This is the underside of a vacuum gripper that lifts 50 kg cartons from above. It holds the suction cups and spreads the vacuum to them.

The cups are 41 mm in diameter, have a G1/8 thread 7.5 mm long and hold 42 N each. The carton is accelerated sideways at 6 m/s²; count on friction of 0.5 and a safety factor of 3. The smallest carton is 400 × 400 mm, and neither this part nor its cups may overhang it.

A flat lid, 400 × 350 mm, closes the top over a thin gasket. From the centre, its air ports are at (±69, ±25) mm and its vacuum switch at (−69, −110). M6 screws come down at x = 0, ±92 and ±186 with y = ±162, and at x = ±186 with y = ±54. A 12 mm sensor passes at (188, 100). The arm carries this weight, so keep it light. 150 a year.

Sideways the carton needs 50 × 6 × 3 = 900 N of friction, so the cups must hold 900/0.5 + 490 = 2,290 N, or 55 cups. Eight columns of seven give 56. At 46 mm pitch they stand 5 mm apart and cover 363 × 317 mm, inside the smallest carton.

I use 6061-T6 for its weight, 400 × 350 × 20 mm to match the lid. The outline is laser-cut. A trunk channel and one branch over each column, 14 mm wide and 6 mm deep, are then milled in the top. The lid's ports and switch fall on these branches, so no cross-drilling is needed.

Below the channels 14 mm remains for the G1/8 threads, ample for the cups' 7.5 mm. Fourteen tapped M6 holes take the lid's screws, and a 13 mm hole clears the sensor.

CAD program (CadQuery, mm):

```python
"""Cup plate."""

import cadquery as cq

GRIPPER_W = 400
GRIPPER_D = 350
CUP_PLATE_T = 20
CUP_PITCH = 46
CUP_COLUMNS = 8
CUP_ROWS = 7
CUP_X = [(k - (CUP_COLUMNS - 1) / 2) * CUP_PITCH for k in range(CUP_COLUMNS)]
CUP_Y = [(k - (CUP_ROWS - 1) / 2) * CUP_PITCH for k in range(CUP_ROWS)]
CHANNEL_W, CHANNEL_H = 14, 6
LID_BOLTS = [(x, y) for x in (-186, -92, 0, 92, 186) for y in (-162, 162)] + [(x, y) for x in (-186, 186) for y in (-54, 54)]
SENSOR_AT = (188, 100)
G_EIGHTH = 9.73  # G1/8 pipe thread
MILLED_EDGE = 0.5


def channels():
    """A trunk along x and a branch over each column of cups."""
    return (
        cq.Workplane("XY", origin=(0, 0, CUP_PLATE_T - CHANNEL_H))
        .rect(CUP_X[-1] - CUP_X[0], CHANNEL_W)
        .extrude(CHANNEL_H)
        .pushPoints([(x, 0) for x in CUP_X])
        .slot2D(CUP_Y[-1] - CUP_Y[0] + CHANNEL_W, CHANNEL_W, 90)
        .extrude(CHANNEL_H)
    )


piece = (
    cq.Workplane("XY")
    .box(GRIPPER_W, GRIPPER_D, CUP_PLATE_T, centered=(True, True, False))
    .edges("|Z")
    .fillet(4)
    .faces("|Z")
    .edges()
    .chamfer(MILLED_EDGE)
    .cut(channels())
)

# Threads are drawn at the major diameter.
result = (
    piece.faces(">Z")
    .workplane(origin=(0, 0, CUP_PLATE_T))
    .pushPoints([(x, y) for x in CUP_X for y in CUP_Y])
    .hole(G_EIGHTH)
    .pushPoints(LID_BOLTS)
    .hole(6)
    .pushPoints([SENSOR_AT])
    .hole(13)
)
```
